- Keeps the bar of a saw's mitre gauge from lifting out of its groove when the gauge is drawn toward the user and overhangs the table.
- The groove is 19.05 mm wide. Its lowest 3.2 mm widens to 24 mm, and its floor lies 9.5 mm below the table's face.
- The bar's underside has a step near its rear end, 6.5 mm below the table's face and 25 mm long. The part sits there, 12 mm from the bar's end.
- An M4 countersunk screw comes from below; its head is 9 mm wide, at 90 degrees.
- Upward pull: up to 100 N.
- It slides in sawdust, and the bar is pushed in from the table's edge.
- 3,000 a year.

A round disc needs no lining up: however it turns on its screw, it fits the groove. That also makes it a plain turned part, countersunk and parted off the bar, in free-cutting steel.

At 23 mm it reaches 2 mm under the groove's shoulder on each side and keeps 0.5 mm to the side walls. The two overlaps together have about 34 mm², so 100 N gives 3 MPa.

The wide part of the groove runs from 6.3 to 9.5 mm below the table. The disc is 2.8 mm thick and hangs from the step at 6.5 mm, so it has 0.2 mm above and 0.2 mm below: it slides freely, yet the bar hardly lifts.

The countersink takes the whole 9 mm head, so nothing drags on the floor. A 0.3 mm chamfer on the lower edge helps the disc into the groove.

The model, in OpenSCAD:

```openscad
// Slot washer. Keeps the mitre bar down in the T-slot.
// Drawn upside down: the face at z = 0 lies toward the groove's floor

$fn = 96;

SUNK_HEAD_D = 9;
SLOT_WASHER_D = 23;
SLOT_WASHER_T = 2.8;

r = SLOT_WASHER_D / 2;
head = SUNK_HEAD_D / 2;

module washer() {
    rotate_extrude()
        polygon([
            [head, 0],
            [r - 0.3, 0],
            [r, -0.3],
            [r, -SLOT_WASHER_T],
            [head / 2, -SLOT_WASHER_T],
            [head / 2, -head / 2]
        ]);
}

washer();
```
